Air bubbles in a microbial culture have to be broken up by a stirrer that throws liquid outward, and two of these parts do so on one shaft in a glass vessel of 90 mm bore. The shaft measures 7.98 mm and has a flat 3.5 mm from its axis; the part must be removable and its height adjustable along that flat. It turns at up to 1,600 rpm in watery medium and may take 45 N mm. Electrodes stand round it, their nearest sides 26 mm from the axis. Everything is washed and then steamed at 121 °C. A year's production takes 1,200.

Breaking bubbles calls for a Rushton turbine: a disc that keeps gas from slipping up along the shaft, and six upright blades. At 38 mm across, 0.42 of the bore, it stays 7 mm clear of the electrodes. Its torque follows from 5 x 1,000 x 26.7³ x 0.038⁵ = 7.5 W, or 45 N mm.

The other sizes keep close to the usual proportions: a disc of 28 mm, and blades 8.5 long and 8 high.

I machine it whole from 316L, because welded blades would leave crevices for medium. The blank is turned, then the blades are milled from both sides of the 1.5 mm disc. Each blade carries only about 0.5 N, so 1.2 mm of thickness is ample.

The hub is 14 mm in diameter with a bore of 8.02 mm, which slides on the shaft with 0.04 mm of play. It rises 10 mm above the disc's middle, so an M3 set screw at 7 mm clears the blades and bears on the flat.

The model, in FreeCAD:

```python
"""Impeller."""

import FreeCAD as App
import Part
from FreeCAD import Vector

SHAFT_D = 8
IMPELLER_D, DISC_D, DISC_T, BLADE, HUB_D, HUB_H, HUB_SET_Z = 38, 28, 1.5, (8.5, 1.2, 8), 14, 10, 7
X, Z = Vector(1, 0, 0), Vector(0, 0, 1)

blade = Part.makeBox(*BLADE, Vector(IMPELLER_D / 2 - BLADE[0], -BLADE[1] / 2, -BLADE[2] / 2))
blades = [blade.rotated(Vector(0, 0, 0), Z, 30 + 60 * i) for i in range(6)]
disc = Part.makeCylinder(DISC_D / 2, DISC_T, Vector(0, 0, -DISC_T / 2))
hub = Part.makeCylinder(HUB_D / 2, HUB_H + BLADE[2] / 2, Vector(0, 0, -BLADE[2] / 2))
impeller = disc.multiFuse(blades + [hub]).removeSplitter()

shaft_hole = Part.makeCylinder((SHAFT_D + 0.02) / 2, 2 * HUB_H, Vector(0, 0, -HUB_H))
set_hole = Part.makeCylinder(3 / 2, HUB_D / 2, Vector(0, 0, HUB_SET_Z), X)
impeller = impeller.cut(shaft_hole).cut(set_hole).removeSplitter()

result = impeller
Part.show(result)
```
